Four long screws hold a stepper motor together, clamping a stack of steel sheets between two aluminium caps. That makes 80,000 a year.

Measured from the seat under the head:
- 0 to 14 mm: rear cap, 3.4 mm hole. The head lies in a recess 5.9 mm wide and 3 mm deep and must not stand out of it.
- 14 to 75 mm: the stack, 3.4 mm holes, length within 0.25 mm.
- From 75 mm: front cap, tapped M3 × 0.5 for 6.5 mm in aluminium, drilled to 8 mm.

Each is tightened to 0.7 N m from the rear, and must stay tight under vibration in dry indoor air.

A standard M3 is hard to find at this length, and 80,000 a year pays for heading tools. The screw is headed from 23MnB4 wire, thread-rolled, hardened to class 8.8 and zinc plated.

It is 80 mm long, so 5 mm enters the aluminium: 1.7 diameters, and 1.5 mm short of the thread's end. The thread is 10 mm long and starts 5 mm before the cap, so the stack's tolerance cannot bring the plain shank to the tapped hole. The shank stays as thick as the wire, since rolling raises the thread to 3 mm. Both are 2.62 mm: the pitch diameter of an M3 thread may be 2.655 mm at most before plating, and rolled from 2.7 mm wire it would come out about 0.05 mm larger and bind in the tapped hole.

The head is 5.5 mm wide and 2.6 mm high, below the rim of its recess. With no room for a spanner round it, it has a 2.5 mm hexagon socket, 1.5 mm deep. Tightening gives about 1.17 kN, or 230 MPa in the thread, against a yield of 640 MPa. Thread locker in the tapped hole keeps vibration from turning the screw loose.

CAD program (build123d, mm):

```python
"""Tie screw. A through bolt: the shank is the wire itself, and the thread is rolled up from it."""

from build123d import *

TIE_D = 3
TIE_L, TIE_THREAD_L, TIE_WIRE_D, TIE_HEAD_D, TIE_HEAD_H, TIE_HEAD_R, TIE_KEY, TIE_KEY_H = 80, 10, 2.62, 5.5, 2.6, 0.6, 2.5, 1.5  # the wire is just under the thread's largest pitch diameter, 2.655
UP = (Align.CENTER, Align.CENTER, Align.MIN)
DOWN = (Align.CENTER, Align.CENTER, Align.MAX)

with BuildPart() as screw:
    Cylinder(TIE_HEAD_D / 2, TIE_HEAD_H, align=UP)
    fillet(screw.faces().sort_by(Axis.Z)[-1].edges(), TIE_HEAD_R)
    with BuildSketch(Plane.XY.offset(TIE_HEAD_H)):
        RegularPolygon(TIE_KEY / 2, 6, major_radius=False)
    extrude(amount=-TIE_KEY_H, mode=Mode.SUBTRACT)
    Cylinder(TIE_WIRE_D / 2, TIE_L, align=DOWN)
    with Locations((0, 0, -TIE_L)):
        Cylinder(TIE_D / 2, TIE_THREAD_L, align=UP)
    chamfer(screw.faces().sort_by(Axis.Z)[0].edges(), 0.3)

result = screw.part
```
